The last gear of a valve drive turns a coupling that slides up and down inside it. Heights are from the housing's underside.

A bush of 32 bore has its flange face at 9.5; below it an O-ring of 1.8 cord sits in a 35.15 bore, between 1.2 and 3.7. An upper bush of 8 bore runs from 16.7 to 24.7, with a 16 mm flange face at its foot. The driving pinion has 15 teeth, module 0.6, shift +0.25, 27 mm away, from 9.5 to 14.5. Its 31.5 mm wheel turns right above, from 14.5.

The coupling's spigot is 23.3 across and its top moves from 4.8 to 12.4. Two opposite 4 mm pins reach 13.65 from the axis; their centres move from 1.3 to 8.9. The disc below them rises to −2.6.

Torque 2.3 N m, 61 rpm, greased, splashed from below. 3,000 a year.

Steel pins slide in this part and a rubber seal rubs on it, so it needs hard, smooth, rustproof faces: 420 stainless, turned, milled and hobbed, then hardened, with the journals ground.

A distance of 27 mm at module 0.6 makes 90 teeth together, so the gear has 75, with shift −0.25 to match the pinion. Its face is 4.5 wide, which stays 0.5 under the wheel above. The teeth carry 2,300 / 22.5 = 102 N.

The lower journal is 31.95 and squeezes the O-ring by 11%. It is hollow: a 23.6 socket up to 13 takes the spigot, and two 4.1 slots up to 11.5 take the pins with 0.6 to spare. The hub reaches down to −1.5, so that the pins are still in the parallel slots at their lowest; flared mouths guide them in. The upper journal is 7.95, and a 16 mm collar leaves 0.2 of end play.

The model, in CadQuery:

```python
"""Output gear."""

from math import acos, cos, degrees, pi, radians, sin, tan
import cadquery as cq

RIM = 18.7
MODULE, SHIFT, BACKLASH = 0.6, 0.25, 0.05
OUTPUT_Z = 75
GEAR_Z = 9.5
OUTPUT_W = 4.5
JOURNAL_D, HUB_OUT, SOCKET_BORE, SOCKET_TOP, SLOT_W, SLOT_R, SLOT_REACH, SLOT_TOP, LEAD_IN = 32, 1.5, 23.6, 13, 4.1, 1.6, 15.1, 11.5, 0.6
TOP_BORE = 8
TOP_FLANGE = 16
TOP_T = 2
TOP_L = 8
PLAY = 0.05


def polar(r, angle):
    return r * cos(radians(angle)), r * sin(radians(angle))


def revolved(*outline):
    """A round body from its outline of (diameter, z)."""
    return cq.Workplane("XZ").polyline([(d / 2, z) for d, z in outline]).close().revolve(360, (0, 0, 0), (0, 1, 0))


def tip_d(teeth, shift):
    return MODULE * (teeth + 2 + 2 * shift)


def gear(teeth, shift, z, width):
    """Involute teeth of 20 degrees, one on +X."""
    alpha, tip = radians(20), tip_d(teeth, shift) / 2
    root, base = tip - 2.25 * MODULE, MODULE * teeth / 2 * cos(alpha)

    def half(r):
        roll = acos(min(base / r, 1))
        return degrees((pi / 2 + 2 * shift * tan(alpha) - BACKLASH / MODULE) / teeth + tan(alpha) - alpha - tan(roll) + roll)

    radii = [root + (tip - root) * k / 4 for k in range(5)]
    outline = cq.Workplane("XY", origin=(0, 0, z)).moveTo(*polar(root, -half(root)))
    for at in (360 * k / teeth for k in range(teeth)):
        outline = (
            outline
            .spline([polar(r, at - half(r)) for r in radii[1:]], includeCurrent=True)
            .threePointArc(polar(tip, at), polar(tip, at + half(tip)))
            .spline([polar(r, at + half(r)) for r in radii[-2::-1]], includeCurrent=True)
            .threePointArc(polar(root, at + 180 / teeth), polar(root, at + 360 / teeth - half(root)))
        )
    return outline.close().extrude(width)


def hub_outline():
    """From below: lower journal, thrust collar, upper journal."""
    lower, upper, top, thrust = JOURNAL_D - PLAY, TOP_BORE - PLAY, GEAR_Z + OUTPUT_W, RIM - TOP_T - 0.2
    return [(lower - 0.6, -HUB_OUT), (lower, 1 - HUB_OUT), (lower, top), (TOP_FLANGE, top), (TOP_FLANGE, thrust), (upper, thrust),
            (upper, thrust + TOP_L - 0.5), (upper - 1, thrust + TOP_L)]


output = gear(OUTPUT_Z, -SHIFT, GEAR_Z, OUTPUT_W)
output = output.union(revolved((0, -HUB_OUT), *hub_outline(), (0, hub_outline()[-1][1])))

bottom = cq.Workplane("XY", origin=(0, 0, -HUB_OUT))
output = output.cut(bottom.circle(SOCKET_BORE / 2).extrude(SOCKET_TOP + HUB_OUT))

# two slots in which the coupling's pins slide
slots = bottom.box(2 * SLOT_REACH, SLOT_W, SLOT_TOP + HUB_OUT, centered=(True, True, False)).edges("|Z").fillet(SLOT_R)
output = output.cut(slots)

# flared mouths of slots and socket
output = output.cut(bottom.slot2D(2 * SLOT_REACH - 0.2, SLOT_W + 2 * LEAD_IN).extrude(2 * LEAD_IN, taper=45))
output = output.cut(bottom.circle(SOCKET_BORE / 2 + LEAD_IN).extrude(LEAD_IN, taper=45))

result = output
```
